Swinging lever of a panel clamp: a sliding roller drives its tail, and its arm carries a bolted jaw. Datum: the pivot, with the jaw 4° open; x forward, y toward the sheet.

- Pivot: bronze bush, 11 mm outside.
- Roller: 12 mm in diameter, 10 mm long. It slides parallel to x at y = 15, from x = -1.3 (jaw 50° open) to -27.5 (locked). Dead centre comes 2.5 mm before the end; from there the sheet's push must hold the lock, with little grip lost.
- Housing faces on either side of the hook: 9.6 mm apart.
- Jaw: 14 mm slot centred on y = -32, from x = 28.5 to 48; M8 bolt at x = 37.5.
- The housing's side opening has an edge 28.7 mm from the pivot; the hook must keep that gap nearly closed at every angle.
- Sheet force at x = 67.5, y = 10 and 10.2 mm beside the hook's mid-plane, away from the sheet: 390 N normally, 1600 N at worst.
- 1200 a year, greased.

A curved slot does the work of a toggle link. Its inner flank guides the roller on a 15 mm radius about a point 25 mm behind the pivot, so the lever advantage peaks at dead centre. There the slot turns into a straight land that falls 0.7°: over 2.5 mm it gives back only 0.03 mm at the roller, which is 0.03 × 66.7 / 27.5 = 0.07 mm at the sheet, yet the sheet pushes the roller toward its end stop. The slot is 12.4 mm wide, with the play on the unloaded flank.

At 1600 N the roller presses with 1600 × 66.7 / 25 = 4270 N, about 2150 MPa on the curved flank. So the hook is 16MnCr5: a laser-cut blank, milled and case-hardened. Faces, pivot bore, shank and loaded flank are then ground.

It is 9.5 mm thick. The shank's fillet is the weak spot: an estimated 455 MPa, still to be tested. The shank is 13.95 mm wide for the jaw's slot. The back is an arc of 28 mm about the pivot, which holds the housing gap at 0.7 mm.

CAD program (build123d, mm):

```python
"""Hook."""

from math import cos, radians, sin
from build123d import *

EDGE, LEAD = 0.3, 0.5  # broken edges; lead-in chamfers
PIVOT_BUSH_D = 11
CRANK, LINK, SLOT_FROM = 25, 15, 32
LAND_L = 2.8
LAND_FALL = 0.7
AJAR = 4
CAM_ROLLER_D = 12
CAM_PLAY = 0.4
HOOK_T = 9.5
LOBE_R, LOBE_FROM, LOBE_ARC = 28, 199, 88
BOLT_AT, BOLT_HOLE, SHANK_W, SHANK_END = (37.5, -32), 8.2, 14, 47
SHANK_PLAY = 0.05  # off the ground shank, in the jaw's milled slot; it is taken up outward as the jaw is bolted on
SHANK_OUT, SHANK_IN = BOLT_AT[1] - (SHANK_W - SHANK_PLAY) / 2, BOLT_AT[1] + (SHANK_W - SHANK_PLAY) / 2
HOOK_ARM = [(19, SHANK_OUT, 2), (SHANK_END, SHANK_OUT, 3), (SHANK_END, SHANK_IN, 3), (26.5, SHANK_IN, 3.2)]
HOOK_HEAD = [(10, -5, 5), (10, 4.5, 10), (-13, 26.3, 20), (-40.5, 26.3, 9.3)]
JAW_SLOT_R = 3.2


def polar(radius, angle, about=(0, 0)):
    return about[0] + radius * cos(radians(angle)), about[1] + radius * sin(radians(angle))


CAM_CENTRE, LAND_WAY = polar(CRANK, 180 - AJAR), 90 + LAND_FALL - AJAR


def corner_at(sketch, x, y):
    return sketch.vertices().sort_by_distance((x, y, 0))[0]


def hook_outline():
    with BuildSketch(mode=Mode.PRIVATE) as outline:
        with BuildLine():
            lobe = CenterArc((0, 0), LOBE_R, LOBE_FROM, LOBE_ARC)
            Polyline(lobe @ 1, *[c[:2] for c in HOOK_ARM + HOOK_HEAD], lobe @ 0)
        make_face()
        for x, y, radius in [(*polar(LOBE_R, LOBE_FROM + LOBE_ARC), JAW_SLOT_R), *HOOK_ARM, *HOOK_HEAD]:
            fillet(corner_at(outline, x, y), radius)
    return outline.sketch


def cam_slot():
    """The inner flank carries the grip and has the true radius; the play lies at the outer one."""
    with BuildSketch(mode=Mode.PRIVATE) as slot:
        radius, width = LINK + CAM_PLAY / 2, CAM_ROLLER_D + CAM_PLAY
        with BuildLine(mode=Mode.PRIVATE):
            path = CenterArc(CAM_CENTRE, radius, SLOT_FROM - AJAR, 90 + LAND_FALL - SLOT_FROM)
        SlotArc(path, width)
        with Locations(polar(LAND_L / 2, LAND_WAY + 90, polar(radius, LAND_WAY, CAM_CENTRE))):
            SlotCenterToCenter(LAND_L, width, rotation=LAND_WAY + 90)
    return slot.sketch


def half_section(points):
    """Half the section of a turned piece, from (diameter, z) points."""
    with BuildSketch(Plane.XZ, mode=Mode.PRIVATE) as half:
        Polygon(*[(d / 2, z) for d, z in points], align=None)
    return half.sketch


def seat(d, depth, lead=LEAD):
    """A bore down from z = 0, with a lead-in."""
    with BuildPart(mode=Mode.PRIVATE) as hole:
        revolve(half_section([(0, 0), (d + 2 * lead, 0), (d, -lead), (d, -depth), (0, -depth)]), Axis.Z)
    return hole.part


with BuildPart() as hook:
    extrude(hook_outline(), HOOK_T)
    chamfer(hook.faces().filter_by(Axis.Z).edges(), EDGE)
    # After hardening the land is ground flat, and the rise before it in tangent strokes within 0.02 of its arc
    extrude(cam_slot(), HOOK_T, both=True, mode=Mode.SUBTRACT)
    with Locations((0, 0, HOOK_T)):
        add(seat(PIVOT_BUSH_D, HOOK_T, EDGE), mode=Mode.SUBTRACT)
        with Locations(BOLT_AT):
            add(seat(BOLT_HOLE, HOOK_T, EDGE), mode=Mode.SUBTRACT)

result = hook.part
```
